Please design the base of a removable pallet riser. It stands on a vehicle's turntable disc and must come off with hand tools.

All from the turntable's axis: the disc is flat aluminium, 590 across, with eight M8 threads at (±176, ±60) and (±60, ±176). A camera on the axis looks up through a 120 hole in it. The riser's four upright webs, 8 mm sheets of 5052 aluminium, cross each other and stand on your piece. Their middles are 130 from the axis, and each reaches 158 to both sides.

The load is 600 kg, up to 100 off-centre. While braking with the lift up, the moment at the disc reaches 865 N m. The vehicle is short of mass allowance. Dry halls, 300 a year.

Aluminium webs ask for an aluminium base to weld to. I take 5052-H32 plate, 20 thick and cut by laser. It weighs 5.6 kg; steel of the same size would weigh 16.

The outline is 400 square, which fits on the disc corner to corner. The size comes from tipping: 865 N m over 5,890 N puts the load 147 mm from the axis, inside the foot's 200. The load itself keeps the foot down, and the screws only clamp.

A 236 square window clears the camera's view and removes plate that carries nothing. It ends 8 inside the webs' inner faces, which leaves room for a weld on both sides. The eight 9 mm holes lie outside the webs, where a key reaches them from above. Beside 8 mm webs, 20 mm of plate resists the pull of the welds and stays flat on the disc.

The part in CadQuery (millimetres):

```python
"""Riser foot."""

import cadquery as cq

CLEAR = {3: 3.4, 4: 4.5, 5: 5.5, 6: 6.6, 8: 9, 10: 11}  # ISO 273 clearance holes
FOOT, FOOT_T, FOOT_HOLE, FOOT_SCREWS = 400, 20, 236, [(176, 60), (60, 176)]


def corners(width, height):
    return [(sx * width / 2, sy * height / 2) for sx in (-1, 1) for sy in (-1, 1)]


RISER_SCREWS = [p for x, y in FOOT_SCREWS for p in corners(2 * x, 2 * y)]

window = cq.Workplane("XY").rect(FOOT_HOLE, FOOT_HOLE).extrude(FOOT_T).edges("|Z").fillet(20)

result = (
    cq.Workplane("XY")
    .rect(FOOT, FOOT)
    .extrude(FOOT_T)
    .edges("|Z")
    .fillet(12)
    .cut(window)
    .cut(cq.Workplane("XY").pushPoints(RISER_SCREWS).circle(CLEAR[8] / 2).extrude(FOOT_T))
)
```
